The robot balances on two wheels, each driven by a small gearmotor. This is the wheel without its tyre. Positions in mm along the axle from the body's side face, outward positive.
- Shaft: 5.4 across, 3.7 over two flats, ends at 4. The gearbox's bush ends at -4.3. Stall torque is 0.08 N m.
- Body: the hub passes a collar, 10.4 bore and 13.8 outside, that ends at 7. It must not rub in normal running, but may bear on the collar under a blow.
- Retention: a DIN 6799 size 8 clip, pushed in from below between -3.5 and -1.8, bears outward on the body's wall at -1.8. The wheel is pulled with 50 N.
- Tyre: rubber, from 2 to 24, relaxed bore 46.5, 17.9 wide between side recesses that are 52.1 across and 2.05 deep.
- The wheel carries 28 N when a hand leans on the robot.
- 20,000 a year.

A long hub has to reach through the collar to the shaft and the clip, while the rim sits well outside. One ABS moulding does both; two side slides form the tyre's channel and the clip's groove.

The hub is 9.2 mm across, 0.6 mm clear of the collar. Its bore follows the shaft's flats for 8 mm, and six small crush ribs grip by 0.2 mm across, which takes up the tolerance of shaft and bore. At stall the flats press on the plastic with about 3 MPa on average.

The groove is 8 mm across and leaves a 0.9 mm lip. With half the circle bearing, 50 N shears it at 4.4 MPa.

The tyre's seat is 48.4 mm across, so the rubber is stretched by 4%, between flanges 52 mm across. Five spokes, 3 mm thick, join it to a closed centre that hides the shaft. A rib behind each spoke stiffens it and begins 2 mm beyond the collar's end.

The part in CadQuery (millimetres):

```python
"""Rim. Z runs along the axle, outward positive, from 2 mm outside the body's side face.
HUB_X, CLIP_X, GEARBOX_X and WHEEL_X count from the robot's middle, 39 mm inside that face."""

from math import cos, hypot, pi, radians, tan
import cadquery as cq

HALF_W = 39
DRAFT = 0.6
TYRE_W = 22
TYRE_GAP = 2
RIM_R = 26
RIM_BORE_R = 21.6
SEAT_R = 24.2
SPOKES, SPOKE_W, SPOKE_ROOT_R, SPOKE_Z, SPOKE_PHASE = 5, 11.2, 14.4, (16.3, 19.3), 64
WHEEL_X = HALF_W + TYRE_GAP
HUB_D = 9.2
HUB_X = 34.95
CRUSH_R = 0.4
CRUSH = 0.1
CLIP_GROOVE_D = 8
CLIP_T = 1
CLIP_X = 35.85
GEARBOX_X = 34
SHAFT_D = 5.4
SHAFT_FLATS = 3.7
SHAFT_OUT = 9
RIB = 1.3


def slope(angle):
    return tan(radians(angle))


def pin(z, length, d, draft):
    """A round feature, d across at its start, that widens upward by the draft."""
    cone = cq.Solid.makeCone(d / 2, d / 2 + length * slope(draft), length, cq.Vector(0, 0, z))
    return cq.Workplane(obj=cone)


def make_star():
    thickness = SPOKE_Z[1] - SPOKE_Z[0]
    length = RIM_BORE_R + 0.9
    plane = cq.Workplane("XY", origin=(0, 0, SPOKE_Z[0]))
    star = plane.polygon(SPOKES, 2 * SPOKE_ROOT_R / cos(pi / SPOKES)).extrude(thickness)
    spoke = (
        cq.Workplane("XY", origin=(0, 0, SPOKE_Z[0]))
        .center(length / 2, 0)
        .rect(length, SPOKE_W + 0.8)
        .extrude(thickness)
    )
    for i in range(SPOKES):
        star = star.union(spoke.rotate((0, 0, 0), (0, 0, 1), i * 360 / SPOKES))
    return (
        star.edges("|Z")
        .filter(lambda e: hypot(e.Center().x, e.Center().y) < SPOKE_ROOT_R + 2)
        .fillet(1)
        .faces(">Z")
        .edges()
        .chamfer(0.6)
        .rotate((0, 0, 0), (0, 0, 1), SPOKE_PHASE)
    )


def make_rim():
    hub_end, shaft_end, face = HUB_X - WHEEL_X, GEARBOX_X + SHAFT_OUT - WHEEL_X, TYRE_W - 0.4
    barrel = (
        cq.Workplane("XZ")
        .polyline([
            (RIM_BORE_R, SPOKE_Z[1]), (RIM_BORE_R, SPOKE_Z[0]), (RIM_BORE_R + 1, 0.4), (RIM_R, 0.4),
            (RIM_R, 1.95), (SEAT_R, 2.1), (SEAT_R, TYRE_W - 2.1),
            (RIM_R, TYRE_W - 1.95), (RIM_R, face), (RIM_R - 1.2, face),
        ])
        .close()
        .revolve(360, (0, 0, 0), (0, 1, 0))
        .faces(">Z")
        .edges()
        .fillet(0.5)
    )
    part = barrel.union(make_star())

    # Hub and ribs
    hub = pin(hub_end, SPOKE_Z[0] - hub_end, HUB_D, DRAFT).faces("<Z").edges().chamfer(0.3)
    groove = (  # groove for a DIN 6799 clip
        cq.Workplane("XY", origin=(0, 0, CLIP_X - WHEEL_X))
        .circle(HUB_D)
        .circle(CLIP_GROOVE_D / 2)
        .extrude(CLIP_T + 0.05)
    )
    part = part.union(hub).cut(groove)

    # The ribs are drawn at their wide end, under the spokes, and narrow downward
    rib_h = SPOKE_Z[0] - 7
    widening = 2 * rib_h * slope(DRAFT)
    ribs = (
        cq.Workplane(cq.Plane(origin=(0, 0, SPOKE_Z[0]), xDir=(1, 0, 0), normal=(0, 0, -1)))
        .polarArray((RIM_BORE_R + HUB_D / 2) / 2, -SPOKE_PHASE, 360, SPOKES)
        .rect(RIM_BORE_R - HUB_D / 2 + 2 + widening, RIB + widening)
        .extrude(rib_h, taper=DRAFT)
    )
    part = part.union(ribs)

    # The bore takes the TT gearmotor's double-flatted shaft; six crush ribs without draft grip it by 0.2
    depth = shaft_end - hub_end
    widening = 2 * depth * slope(DRAFT)
    flats = (
        cq.Workplane("XY", origin=(0, 0, hub_end))
        .rect(SHAFT_FLATS + widening, 2 * SHAFT_D)
        .extrude(depth, taper=DRAFT)
    )
    bore = pin(hub_end, depth, SHAFT_D + widening, -DRAFT).intersect(flats)
    crush_ribs = (
        cq.Workplane("XY", origin=(0, 0, hub_end))
        .rarray(SHAFT_FLATS + 2 * (CRUSH_R - CRUSH), 2, 2, 2)
        .circle(CRUSH_R)
        .rarray(1, SHAFT_D + 2 * (CRUSH_R - CRUSH), 1, 2)
        .circle(CRUSH_R)
        .extrude(depth)
    )
    return (
        part.cut(bore)
        .union(crush_ribs)
        .cut(pin(hub_end, 0.8, SHAFT_D + 0.6, -45))
        .cut(pin(shaft_end, SPOKE_Z[0] - shaft_end, SHAFT_FLATS - 0.5, -DRAFT))
    )


result = make_rim()
```
